200 a year are needed of a bracket that ties a conveyor's side frame to a floor beam. The conveyor's weight rests elsewhere; the bracket only stops it from shifting.

Datum: the frame's outer face is x = 0, the beam's top is z = 0, and the bracket's middle is y = 0.
- The frame is a vertical 4 mm web with a hole for one M10 bolt at z = 105. A spanner must reach the bolt from the bracket's side.
- The beam's top begins at x = 50 and ends at x = 200. It has two M6 threads at x = 100 and 150, y = 0.
- Someone leaning on the frame pushes with 500 N along x at the bolt.
- Indoors, with splashes; fitted after painting.

The push at the M10 bolt tries to tip the bracket on the beam, so the angle needs a web. I cut one 5 mm S235 blank and fold two flanges from a triangular web: a foot 50 mm wide reaching to x = 165, and an upright 135 mm high. No weld is needed.

Both flanges stop 15 mm short of the common corner, so the two folds do not run into each other. The web lies along one side, which leaves the bolt and screws open to a spanner from the other.

At 500 N the moment is 500 × 0.105 = 52 N m. Tipping about the foot's outer end, the further M6 screw takes about 0.8 kN. The holes are 11 and 6.6 mm, with play for lining up the conveyor. Zinc plating protects the bracket, since it is fitted after painting.

The part in build123d (millimetres):

```python
"""Tie bracket."""

from collections import namedtuple
from functools import cache
from build123d import *

CLEARANCE = {3: 3.4, 4: 4.5, 5: 5.5, 6: 6.6, 8: 9, 10: 11, 12: 13.5, 16: 17.5, 20: 22}
COUNTERBORE = {3: 6.5, 4: 8, 5: 10, 6: 11, 8: 15, 10: 18, 12: 20, 16: 26, 20: 33}
ADD = Mode.ADD
CUT = Mode.SUBTRACT
ON_AXIS = ((0, 0),)
LOW = (Align.CENTER, Align.CENTER, Align.MIN)
Screws = namedtuple("Screws", "points d length grip")  # a pattern of socket screws; grip: from under the head to the tapped face


def facing(way, x=0, y=0, z=0):
    """A plane at a point that looks along "+x", "-y" and so on. Its own x is X, or Y if it looks along x."""
    normal = [(1 if way[0] == "+" else -1) * (way[1] == axis) for axis in "xyz"]
    return Plane((x, y, z), x_dir=(0, 1, 0) if way[1] == "x" else (1, 0, 0), z_dir=normal)


def grid_of(xs, ys):
    return tuple((x, y) for x in xs for y in ys)


def both(size):
    return (-size, size)


def rounds(plane, d, z0, z1, points=ON_AXIS, mode=ADD):
    with Locations(*[plane.location * Pos(x, y, min(z0, z1)) for x, y in points]):
        Cylinder(d / 2, abs(z1 - z0), align=LOW, mode=mode)


def outline(corners, radius=0, plane=Plane.XY):
    """A sketch through corners (x, y) or (x, y, radius)."""
    area = sum(a[0] * b[1] - a[1] * b[0] for a, b in zip(corners, [*corners[1:], corners[0]]))
    with BuildSketch(plane) as sketch:
        Polygon(*[c[:2] for c in (corners if area > 0 else corners[::-1])], align=None)
        for c in corners:
            if r := (c[2] if len(c) > 2 else radius):
                fillet(sketch.vertices().sort_by_distance((c[0], c[1], 0))[0], r)
    return sketch.sketch


def cleared(plane, screws, sunk=0):
    """The clearance holes of a pattern; the plane is the tapped face, and the heads lie grip above it, in counterbores if sunk."""
    rounds(plane, CLEARANCE[screws.d], 0, screws.grip, screws.points, CUT)
    if sunk:
        rounds(plane, COUNTERBORE[screws.d], screws.grip, screws.grip + sunk, screws.points, CUT)


def piece(builder):
    """The one solid that a builder holds."""
    (solid,) = builder.solids()
    return solid


def folded(corners, t, plane, z0, z1):
    """A bent strip: the metal lies left of the line through corners; the inside radius is t."""
    ways = [(Vector(b) - Vector(a)).normalized() for a, b in zip(corners, corners[1:])]
    sides = [Vector(-w.Y, w.X) for w in ways]
    inner = [Vector(p) + (a + b) * t / (1 + a.dot(b)) for p, a, b in zip(corners, sides[:1] + sides, sides + sides[-1:])]
    radii = [(0, 0), *[(2 * t, t) if a.cross(b).Z > 0 else (t, 2 * t) for a, b in zip(ways, ways[1:])], (0, 0)]
    section = [(*p, r) for p, (r, _) in zip(corners, radii)] + [(p.X, p.Y, r) for p, (_, r) in zip(inner, radii)][::-1]
    extrude(outline(section, plane=plane.offset(z0)), z1 - z0)


SIDE_X = 1090
FRAME_BOLT = Screws(ON_AXIS, 10, 20, 0)
SILL_SCREWS = Screws(grid_of(both(25), [0]), 6, 12, 5)
CHANNEL_X = 965
TIE_BRACKET, TIE_BRACKET_T, TIE_BOLT_UP = (165, 135, 50), SILL_SCREWS.grip, 105


@cache
def make_tie_bracket():
    """Its corner at the origin, its bolts in the plane y = 0."""
    (length, height, width), t = TIE_BRACKET, TIE_BRACKET_T
    back = width / 2
    with BuildPart() as bracket:
        extrude(outline([(3 * t, 2 * t), (length, 2 * t), (length, 4 * t), (4 * t, height), (2 * t, height), (2 * t, 3 * t), (3 * t, 3 * t)], plane=facing("-y", y=back)), t)
        folded([(-back, 0), (back, 0), (back, 3 * t)], t, Plane.YZ, 3 * t, length)
        folded([(3 * t, back), (0, back), (0, -back)], t, Plane.XY, 3 * t, height)
        cleared(facing("+z", SIDE_X - CHANNEL_X), SILL_SCREWS)
        rounds(Plane.YZ, CLEARANCE[FRAME_BOLT.d], 0, t, [(0, TIE_BOLT_UP)], CUT)
    return piece(bracket)


result = make_tie_bracket()
```
